- Joins the elbow drive of a welding arm to its forearm; 300 a year. The shoulder has no torque to spare, so mass counts.
- Datum: the forearm's axis is x; the elbow axis runs along y, 330 mm below it.
- Elbow reducer: 204 mm pilot, twelve M10 on 230 mm, face at y −100. Motor: 110 mm spigot, four M8 on 145 mm, face at y −68. Hood: six M6 on 257 mm, y 35.
- Forearm joint at x 158: M10 at y ±64, z 92 and y ±52, z −113; 8 mm dowels at z 116 and −114.
- Three motors, 80 mm square, on a 12 mm plate between this part and the forearm, centred at y 0, z 63 and at y ±41, z −56, reach 190 mm back through that joint. Their plugs must be reachable.
- A 36 mm cable conduit arrives from +y at x 143, z −442.
- Cover over the motors' plugs: 190 mm pilot, ten M6 on 216 mm about x 16, z 34, face at y −98. Line bracket: one M6 at x −100, z −45, on a pad at y 98.
- Stop buffers strike 162 mm from the elbow axis, at y −112: 24 kN, or 90 kN in a crash.
- Payload: 50 kg at x 1,150.

The part must hold a drive, house three motors 330 mm above it and lead cables between them, at low mass. A cored sand casting in A356 does that in one piece, and 300 a year won't pay for a die.

A barrel takes the elbow drive; its wall is 19 mm, to hold the hood's screws. A box-shaped head with walls of about 10 mm takes the motors. A short throat joins them. In front of it a hollow chin carries the cables up from a 50 mm port; behind it a plain strut props the head on the barrel.

At the forearm joint the payload gives 50 x 9.81 x 0.992 = 487 N m. The screw rows stand 205 mm apart, so each row sees 2.4 kN, which is little for two M10. A crash asks far more: up to 90 x 0.162 = 14.6 kN m, which is 71 kN a row or 36 kN a screw. M10 screws of class 12.9 bear 56 kN and hold; class 8.8, at 34 kN, must not be used here.

A 190 mm opening in the side of the head gives access to the motors' plugs. The buffers strike the two milled ends of a solid buttress in front of the barrel, so no thin wall takes the blow. In a crash the soft buffers spread at about 125 MPa, which would dent A356 as cast, so the casting is first heat-treated to T6, which yields at about 165 MPa. Seats are milled and bored from three sides, then the casting is painted.

The model, in FreeCAD:

```python
"""Elbow housing."""

import math
import FreeCAD as App
import Part
from FreeCAD import Vector

LOWER_ARM = 900  # shoulder axis to elbow axis
ELBOW_OFFSET = 330
LEAN = 9
PITCH = 46
LEAD_IN = 0.5  # chamfer of seats, pilots and turned edges
STOCK = 3  # on the faces of a casting that are milled
PRINT = 40  # how far a core stands out of its casting
DRAFT = math.tan(math.radians(1.5))
DRILL_POINT = 140
THREAD_PITCH = {3: 0.5, 4: 0.7, 5: 0.8, 6: 1, 8: 1.25, 10: 1.5, 12: 1.75}
TAP_DRILL = {3: 2.5, 4: 3.3, 5: 4.2, 6: 5, 8: 6.8, 10: 8.5, 12: 10.2}


def frame(origin, x_dir, z_dir):
    x_dir, z_dir = Vector(x_dir).normalize(), Vector(z_dir).normalize()
    return App.Placement(Vector(origin), App.Rotation(x_dir, z_dir.cross(x_dir), z_dir, "ZXY"))


def pos(x, y, z=0):
    return App.Placement(Vector(x, y, z), App.Rotation())


def rot(axis, angle):
    return App.Placement(Vector(0, 0, 0), App.Rotation(Vector(axis), angle))


def up(x, y, z):
    return frame((x, y, z), (1, 0, 0), (0, 0, 1))


def down(x, y, z):
    return frame((x, y, z), (1, 0, 0), (0, 0, -1))


def near(x, y, z):
    return frame((x, y, z), (1, 0, 0), (0, -1, 0))


def far(x, y, z):
    return frame((x, y, z), (1, 0, 0), (0, 1, 0))


def front(x, y=0, z=0):
    return frame((x, y, z), (0, 0, 1), (1, 0, 0))


def back(x, y=0, z=0):
    return frame((x, y, z), (0, 0, 1), (-1, 0, 0))


def polar(r, angle):
    return r * math.cos(math.radians(angle)), r * math.sin(math.radians(angle))


def radial(plane, r, angle, along=0):
    """A plane on a cylinder of radius r about the plane's normal, looking outward."""
    return plane * rot((0, 0, 1), angle) * front(r, 0, along)


def circle(d, count, start=0):
    return [polar(d / 2, start + 360 * k / count) for k in range(count)]


def corners(u, v):
    return [(u, v), (-u, v), (-u, -v), (u, -v)]


def revolved(points, plane=App.Placement()):
    """The solid that a half section (r, z) sweeps about the plane's normal."""
    points = [p for p, q in zip(points, points[1:] + points[:1]) if p != q]
    outline = [Vector(r, 0, z) for r, z in points]
    solid = Part.Face(Part.makePolygon(outline + outline[:1])).revolve(Vector(0, 0, 0), Vector(0, 0, 1), 360)
    solid.Placement = plane
    return solid


def rod(plane, d, z0, z1):
    solid = Part.makeCylinder(d / 2, abs(z1 - z0))
    solid.Placement = plane * pos(0, 0, min(z0, z1))
    return solid


def hull(plane, discs):
    """The outline that a band takes round discs (u, v, r), given anticlockwise."""
    ways = [math.atan2(b[1] - a[1], b[0] - a[0]) - math.acos((a[2] - b[2]) / math.dist(a[:2], b[:2])) for a, b in zip(discs, discs[1:] + discs[:1])]
    on = lambda disc, t: Vector(disc[0] + disc[2] * math.cos(t), disc[1] + disc[2] * math.sin(t), 0)
    edges = []
    for k, disc in enumerate(discs):
        t0, t1 = ways[k - 1], ways[k]
        edges.append(Part.Arc(on(disc, t0), on(disc, t0 + (t1 - t0) % math.tau / 2), on(disc, t1)).toShape())
        edges.append(Part.makeLine(on(disc, t1), on(discs[(k + 1) % len(discs)], t1)))
    wire = Part.Wire(edges)
    wire.Placement = plane
    return wire


def grown(discs, by):
    return [(u, v, r + by) for u, v, r in discs]


def oblong(length, width, r, u=0, v=0):
    return [(u + a, v + b, r) for a, b in corners(length / 2 - r, width / 2 - r)]


def slab(plane, *sections, ruled=True):
    """A solid through outlines (height above the plane, discs)."""
    return Part.makeLoft([hull(plane * pos(0, 0, h), discs) for h, discs in sections], True, ruled, False, 8)


def prism(plane, discs, z0, z1):
    return Part.Face(hull(plane * pos(0, 0, z0), discs)).extrude(plane.Rotation.multVec(Vector(0, 0, z1 - z0)))


def drawn(discs, y0, y1):
    """A block along y whose side outline shrinks by the draft on each side of y = 0."""
    return slab(near(0, 0, 0), *((-y, grown(discs, -DRAFT * abs(y))) for y in sorted({y0, y1, min(max(y0, 0), y1)})))


def holes(plane, spots, d, depth, thread=0, point=DRILL_POINT):
    """Like holes. With thread, d is the thread's size and thread its depth."""
    r, above = (TAP_DRILL[d] if thread else d) / 2, 0.5
    points = [(0, above), (d / 2, above)]
    if thread:
        points += [(d / 2, -thread), (r, -thread)]
    points += [(r, -depth), (0, -depth - r / math.tan(math.radians(point / 2)))]
    return [revolved(points, plane * pos(u, v)) for u, v in spots]


def seat(plane, face, bores=(), clear=8):
    """A round face, cleaned up to clear above the plane, with bores (across, deep) under it."""
    points, z = [(0, clear), (face / 2, clear), (face / 2, 0)], 0
    for d, depth in bores:
        points += [(d / 2 + LEAD_IN, z), (d / 2, z - LEAD_IN), (d / 2, -depth)]
        z = -depth
    return [revolved(points + [(0, z)], plane)]


def flat(plane, length, width, clear=8, corner=0):
    """A milled face; with corner, a pocket whose corners have that radius."""
    if corner:
        return [prism(plane, oblong(length, width, corner), 0, clear)]
    box = Part.makeBox(length, width, clear)
    box.Placement = plane * pos(-length / 2, -width / 2)
    return [box]


def tapped(bolts, face, through=0):
    """The threads for a pattern of screws that clamp grip of metal."""
    pitch = THREAD_PITCH[bolts["d"]]
    thread = (through or bolts["length"] - bolts["grip"]) + 2 * pitch
    return holes(face, bolts["spots"], bolts["d"], thread + 2.5 * pitch, thread)


def plug_hole(plane, depth):
    """A hole that is drilled through into a greased room, and tapped for a plug."""
    return holes(plane, [(0, 0)], PLUG_D, depth, 13, point=118)


def fitting_hole(plane):
    """A blind M6 for the user's clips and brackets."""
    return holes(plane, [(0, 0)], 6, 11, 8)


def boss_behind(plane, d, depth, wall=7):
    """The metal that keeps a tapped hole blind where a casting's wall is thinner than it is deep."""
    return rod(plane, d + 2 * wall, -depth - wall, 0)


def zero_hole(plane, depth=8):
    """Each axis has two, one in each link: it stands at its zero when a gauge lines up the pins in them."""
    return holes(plane, [(0, 0)], 6, depth, point=118)


MEDIUM_MOTOR = dict(corner=166, spigot=110, bolts=dict(spots=circle(145, 4, 45), d=8, length=30, grip=12))
ELBOW_REDUCER = dict(case=[(204, 8, 48), (256, 48, 78), (204, 78, 88)], pilot=204,
                     bolts=dict(spots=circle(230, 12, 15), d=10, length=40, grip=19))
ELBOW_RANGE = (-262, 28)
OVERRUN = 0.5
ELBOW_BUFFER = dict(d=24, long=26)
ELBOW_DOG = dict(x=LOWER_ARM - 162, faces=(-18, 18), wide=34, top=-99, corner=5, buffer=ELBOW_BUFFER)  # the stop on the lower arm, with a buffer on each of its two faces
DOG_ROOM = dict(beside=7, long=30)  # what is milled away before a dog's or a lug's face


def lug_face(dog, arm, end):
    """Where a buffer's tip lies with the lower arm in this frame: at y = 0, with x along the arm and the normal toward the dog."""
    tip = dog["faces"][end] + (2 * end - 1) * dog["buffer"]["long"]
    return arm * (up, down)[end](dog["x"], 0, tip)


def lug_discs(face, *spots, r=6):
    """Discs of a side outline, from their places along a lug's face and behind it."""
    return [(p.x, p.z, r) for p in (face.multVec(Vector(u, 0, -depth)) for u, depth in spots)]


def lug_cut(dog, face, floor, clear, long=DOG_ROOM["long"]):
    """The pocket whose wall is a lug's face."""
    origin = face.multVec(Vector(0, 0, long / 2)) + Vector(0, floor, 0)
    plane = frame(origin, face.Rotation.multVec(Vector(1, 0, 0)), (0, -1, 0))
    return flat(plane, dog["wide"] + 2 * DOG_ROOM["beside"], long, clear, dog["corner"])


PLUG_D = 10
BARREL_ROOM = 238
HOOD_D = 276
HOOD_BOLTS = dict(spots=circle(257, 6), d=6, length=25, grip=14)
ELBOW_HUB = dict(output=-178)
ELBOW_FACE = ELBOW_HUB["output"] + ELBOW_REDUCER["case"][1][2]
ELBOW_MOTOR, ELBOW_RIM, HOUSING_FRONT, HOUSING_WALL = -68, 35, 158, 10
COVER_AT, COVER_D, COVER_FACE, COVER_HOLE = (16, 34), 264, -98, 190
COVER_BOLTS = dict(spots=circle(216, 10, 18), d=6, length=20, grip=6)
HEAD_NEAR = {-95: [(-163, -184, 12), (70, -130, 58), (*COVER_AT, 133), (-153, 128, 12)], 0: [(-163, -184, 15), (70, -130, 61), (*COVER_AT, 136), (-153, 128, 15)]}  # side outlines by y
HEAD_FAR = {0: HEAD_NEAR[0], 32: [(-154, -163, 20), (70, -122, 60), (22, 33, 131), (-136, 104, 22)], 68: [(-140, -150, 28), (72, -114, 58), (32, 28, 119), (-120, 82, 30)],
            97: [(-112, -120, 36), (78, -92, 50), (44, 14, 92), (-88, 48, 36)]}
CHIN = {-92: [(66, -396, 40), (94, -290, 38), (70, -190, 44)], -10: [(148, -452, 42), (158, -266, 48), (102, -178, 50)], 0: [(148, -452, 43), (158, -266, 49), (102, -178, 51)],
        30: [(138, -442, 38), (150, -268, 44), (98, -180, 46)]}
CHIN_PORT = dict(x=143, z=-442, d=50)  # the harness enters here
STRUT, STRUT_SPAN = [(-162, -190, 12), (-158, -352, 13)], (-72, 16)
THROAT = oblong(110, 50, 4, -15, -205)  # joins the barrel to the head
STRUT_FOOT = [(-158, -352, 13), (-96, -410, 14)]
NOSE = oblong(252, 196, 60, -2)  # the face that housing, motor plate and forearm share; u is z
MOTOR_WAY = [(88, 27, 20), (-20, 66, 21), (-79, 64, 23), (-79, -64, 23), (-20, -66, 21), (88, -27, 20)]
FOREARM_BOLTS = dict(spots=[(92, 64), (92, -64), (-113, 52), (-113, -52)], d=10, length=60, grip=38)
FOREARM_DOWELS = [(116, 0), (-114, 0)]
DOWEL_D = 8
HEAD_HOLES = [(-150, 24), (-136, -12), (52, -157)]
BROW, BROW_SPAN = [(36, 146, 18), (74, 92, 61), (138, 108, 18)], (36, 58)  # the rib from the crown to the nose
BROW_HOLES = [radial(near(COVER_AT[0], 0, COVER_AT[1]), 136, a, 9) for a in (61, 75)]
CREST_HOLES = [up(134, -8, 124), up(36, sum(BROW_SPAN) / 2, 163), frame((102, sum(BROW_SPAN) / 2, 139.5), (0.94, 0, -0.35), (0.35, 0, 0.94))]  # on the nose and the rib
CROWN_HOLE = App.Placement(Vector(-36, 42, 149.2), App.Rotation(Vector(0, 0, 1), Vector(-0.24, 0.4, 0.88)))  # for a lifting eye
LUG_FACES = [lug_face(ELBOW_DOG, pos(0, 0, -ELBOW_OFFSET) * rot((0, 1, 0), -turned - PITCH - LEAN - 90) * pos(-LOWER_ARM, 0), end)
             for end, turned in enumerate((ELBOW_RANGE[1] + OVERRUN, ELBOW_RANGE[0] - OVERRUN))]
ELBOW_LUG, ELBOW_LUG_TOP = [*lug_discs(LUG_FACES[0], (36, 3), (-14, 3)), *lug_discs(LUG_FACES[1], (-14, 3), (36, 3))], -121  # a buttress on the barrel; the buffers strike its two ends
ELBOW_FILL = radial(near(0, 0, -ELBOW_OFFSET), HOOD_D / 2, 240, 88)
HOUSING_CUTS = [
    seat(near(0, ELBOW_FACE, -ELBOW_OFFSET), HOOD_D + 8, ((ELBOW_REDUCER["pilot"], 12),), 24),
    tapped(ELBOW_REDUCER["bolts"], near(0, ELBOW_FACE, -ELBOW_OFFSET)),
    seat(near(COVER_AT[0], COVER_FACE, COVER_AT[1]), COVER_D + 12, ((COVER_HOLE, 22),), 24),
    tapped(COVER_BOLTS, near(COVER_AT[0], COVER_FACE, COVER_AT[1])),
    holes(near(0, -95, 0), HEAD_HOLES, 8, 17, 13),
    seat(far(0, ELBOW_RIM, -ELBOW_OFFSET), HOOD_D + 6),
    seat(far(0, ELBOW_MOTOR, -ELBOW_OFFSET), MEDIUM_MOTOR["corner"] + 6, ((MEDIUM_MOTOR["spigot"], 22),)),
    tapped(MEDIUM_MOTOR["bolts"], far(0, ELBOW_MOTOR, -ELBOW_OFFSET), 20),
    tapped(HOOD_BOLTS, far(0, ELBOW_RIM, -ELBOW_OFFSET)),
    flat(front(HOUSING_FRONT), 276, 220),
    tapped(FOREARM_BOLTS, front(HOUSING_FRONT)),
    holes(front(HOUSING_FRONT), FOREARM_DOWELS, DOWEL_D, 13),
    plug_hole(ELBOW_FILL, 40),
    *(holes(plane, [(0, 0)], 6, 16, 13) for plane in BROW_HOLES),
    *(fitting_hole(plane) for plane in CREST_HOLES),
    *(lug_cut(ELBOW_DOG, face, ELBOW_DOG["top"] + 2, 26) for face in LUG_FACES),
    holes(CROWN_HOLE, [(0, 0)], 12, 29, 24),
    zero_hole(back(1 - HOOD_D / 2, -88, -ELBOW_OFFSET)),  # the forearm stands square to the lower arm
]
FOREARM_PAD = dict(y=91)
BRACKET_AT = (425, 20)
BRACKET_FACE = frame((BRACKET_AT[0], FOREARM_PAD["y"] - DRAFT * BRACKET_AT[1], -BRACKET_AT[1]), (1, 0, 0), (0, 1, -DRAFT))
BRACKET_POST, BRACKET_SPACER = dict(long=20), dict(thick=12)
BRACKET_BACK = BRACKET_FACE * pos(0, 0, BRACKET_POST["long"])
STAY_FACE, STAY_PAD = BRACKET_BACK * pos(-525, 25, -BRACKET_SPACER["thick"]), [(0, -4), (16, -4), (12, 0), (0, 0)]
HOUSING_CUTS.append(holes(STAY_FACE, [(0, 0)], 6, 18, 15.5))


def outlines(rows, by=0, limit=1000):
    """Side outlines by y as sections above near(0, 0, 0), grown by so much and kept within a half width."""
    return [(-max(-limit, min(y, limit)), grown(discs, by)) for y, discs in rows.items()]


def housing_body():
    side = near(0, 0, 0)
    barrel = far(0, 0, -ELBOW_OFFSET) * rot((0, 0, 1), -28)  # its seam lies under the lug
    cast = slab(side, *outlines(HEAD_NEAR))
    cast = cast.makeFillet(6, [e for e in cast.Edges if e.CenterOfMass.y < -94.99])
    shapes = [
        slab(side, *outlines(HEAD_FAR), ruled=False),
        slab(front(0), (40, grown(NOSE, -12)), (120, NOSE), (HOUSING_FRONT + STOCK, NOSE)),
        revolved([(0, 80), (COVER_D / 2 + 1, 80), (COVER_D / 2 + 0.5, STOCK - COVER_FACE), (0, STOCK - COVER_FACE)], near(COVER_AT[0], 0, COVER_AT[1])),
        revolved([(0, ELBOW_FACE - STOCK), (HOOD_D / 2 - 1.5, ELBOW_FACE - STOCK), (HOOD_D / 2 + 0.6, 0), (HOOD_D / 2, ELBOW_RIM + STOCK), (0, ELBOW_RIM + STOCK)], barrel),
        slab(side, *((h, [(0, -ELBOW_OFFSET, 120)] + discs) for h, discs in outlines(CHIN))),
        slab(side, (-24, grown(THROAT, -1)), (0, THROAT), (90, grown(THROAT, -2))),
        drawn(BROW, *BROW_SPAN),
        drawn(ELBOW_LUG, ELBOW_LUG_TOP, 0),
        revolved(STAY_PAD, STAY_FACE),
    ]
    for leg in (STRUT, STRUT_FOOT):
        shapes.append(slab(side, (-STRUT_SPAN[0], grown(leg, -2)), (0, leg), (-STRUT_SPAN[1], grown(leg, -1))))
    for shape in shapes:
        cast = cast.fuse(shape).removeSplitter()
    return cast


def housing_cores():
    side, barrel = near(0, 0, 0), far(0, 0, -ELBOW_OFFSET)
    core = slab(side, *outlines({-82: HEAD_NEAR[-95], **HEAD_FAR}, -HOUSING_WALL, 87))
    chin = outlines({-76: CHIN[-92], -6: CHIN[-10], 20: CHIN[30]}, -HOUSING_WALL)
    core = core.fuse(slab(side, *((h, [(0, -ELBOW_OFFSET, 100)] + discs) for h, discs in chin))).removeSplitter()
    core = core.cut(rod(barrel, HOOD_D - 10, -120, 120))
    core = core.cut(prism(front(0), grown(NOSE, 2), 122, 200))
    core = core.cut([rod(near(x, 0, z), 24, 72, 100) for x, z in HEAD_HOLES])
    core = core.cut([rod(near(COVER_AT[0], 0, COVER_AT[1]), 236, 78, 100), rod(CROWN_HOLE, 28, -20, 0)])
    core = core.cut([boss_behind(plane, 6, 16) for plane in BROW_HOLES])
    for shape in (
        prism(front(0), MOTOR_WAY, -30, HOUSING_FRONT + PRINT),
        rod(near(COVER_AT[0], 0, COVER_AT[1]), COVER_HOLE - 2 * STOCK, 60, PRINT - COVER_FACE),
        rod(far(CHIN_PORT["x"], 0, CHIN_PORT["z"]), CHIN_PORT["d"], 0, 30 + PRINT),
        revolved([(0, -PRINT + ELBOW_FACE), (98, -PRINT + ELBOW_FACE), (98, ELBOW_FACE + 8), (51, ELBOW_FACE + 8), (51, ELBOW_MOTOR + STOCK), (92, ELBOW_MOTOR + STOCK), (BARREL_ROOM / 2, -44),
                  (BARREL_ROOM / 2, ELBOW_RIM + PRINT), (0, ELBOW_RIM + PRINT)], barrel),
        rod(up(0, -8, 0), 44, -250, -150),
    ):
        core = core.fuse(shape)
    return core.removeSplitter()


housing = housing_body().cut(housing_cores())
for cut in HOUSING_CUTS:
    housing = housing.cut(cut)

result = housing.removeSplitter()
Part.show(result)
```
